- A tray under an opening in a pipetting robot's deck. It catches drips from two tip boxes that hang in it, and keeps them off the electronics below.
- Datum: the middle of the opening, at the deck's underside. The opening is 185 mm (x) × 122 mm (y), with 5.5 mm corners.
- Together the boxes take 177 × 112 mm and reach 87 mm below the datum.
- M3 screws come up from below through the deck at x = −60.5, 1.5 and 63.5 mm, y = ±67.5 mm, into bars on top. They can hold the tray too.
- The base's floor is 124 mm below the deck.
- Salt buffer, wiped out by hand. Sealant may be used.
- 60 a year.

At 60 a year a drawn tray would need a die that never pays, so I fold a box from one laser-cut blank. 5052 sheet, 1 mm thick, takes a 1 mm inside bend and stands up to buffer once anodised.

Inside, the box is 185 × 122 mm like the opening, so no ledge catches drips. Its floor lies 99 mm down, 12 mm under the tip boxes, and 24 mm remain to the base's floor.

Only the two long sides have flanges. They are 15 mm wide, lie against the deck and take the six screws in 4 mm holes, which forgive the folding errors. The end walls have none and stop 0.5 mm short of the deck, so they can't hold the flanges off it. The four upright corners stay open after folding and need a bead of silicone. The gap at each end needs one too, once the tray is in place, or buffer can creep out there. So does each long side: the flange's bend leaves a groove under the deck's edge, 2 mm high at its mouth, and from it buffer can creep between flange and deck to the screw holes.

The model, in CadQuery:

```python
"""Well liner."""

import cadquery as cq

SIDES = (-1, 1)
CLEAR = {2: 2.4, 2.5: 2.9, 3: 3.4, 4: 4.5, 5: 5.5}
ROW_Y = 82
NEST_LONG = 129
NEST_W = 6
NEST_Y = [ROW_Y + s * (NEST_LONG + NEST_W) / 2 for s in SIDES]
WELL_X = -240.5
WELL_SIZE = (185, 122)
WELL_DEPTH, LINER_T, LINER_FLANGE = 100, 1, 15
WELL_BAR_X = -239
WELL_BAR_SCREWS = (-62, 0, 62)


def trough(x, y, z, fold, radius):
    """A block from z[0] to z[1], its two bottom edges along the fold axis rounded."""
    return (
        cq.Workplane("XY", origin=(0, 0, z[0]))
        .box(x, y, z[1] - z[0], centered=(True, True, False))
        .edges(f"|{fold} and <Z")
        .fillet(radius)
    )


WELL_BAR_HOLES = [(WELL_BAR_X + x, y) for y in NEST_Y for x in WELL_BAR_SCREWS]

(long, wide), t = WELL_SIZE, LINER_T

# the sheet folded up along the long sides
sides = trough(long - 2 * t, wide + 2 * t, (-WELL_DEPTH, -2 * t), "X", 2 * t).cut(
    trough(long - 2 * t, wide, (-WELL_DEPTH + t, -2 * t), "X", t)
)

# the sheet folded up at the ends
ends = trough(long + 2 * t, wide - 2 * t, (-WELL_DEPTH, -t / 2), "Y", 2 * t).cut(
    trough(long, wide - 2 * t, (-WELL_DEPTH + t, -t / 2), "Y", t)
)

# the flanges folded out at the top of the long sides
flange = (
    cq.Workplane("YZ")
    .moveTo(wide / 2, -3 * t)
    .lineTo(wide / 2, -2 * t)
    .tangentArcPoint((2 * t, 2 * t))
    .lineTo(wide / 2 + LINER_FLANGE, 0)
    .lineTo(wide / 2 + LINER_FLANGE, -t)
    .lineTo(wide / 2 + 2 * t, -t)
    .radiusArc((wide / 2 + t, -2 * t), -t)
    .lineTo(wide / 2 + t, -3 * t)
    .close()
    .extrude(long / 2 - t, both=True)
)

screw_holes = (
    cq.Workplane("XY")
    .pushPoints([(x - WELL_X, y - ROW_Y) for x, y in WELL_BAR_HOLES])
    .circle((CLEAR[3] + 0.6) / 2)
    .extrude(-t)
)

result = (
    sides
    .union(flange)
    .union(flange.mirror("XZ"))
    .union(ends)
    .cut(screw_holes)
)
```
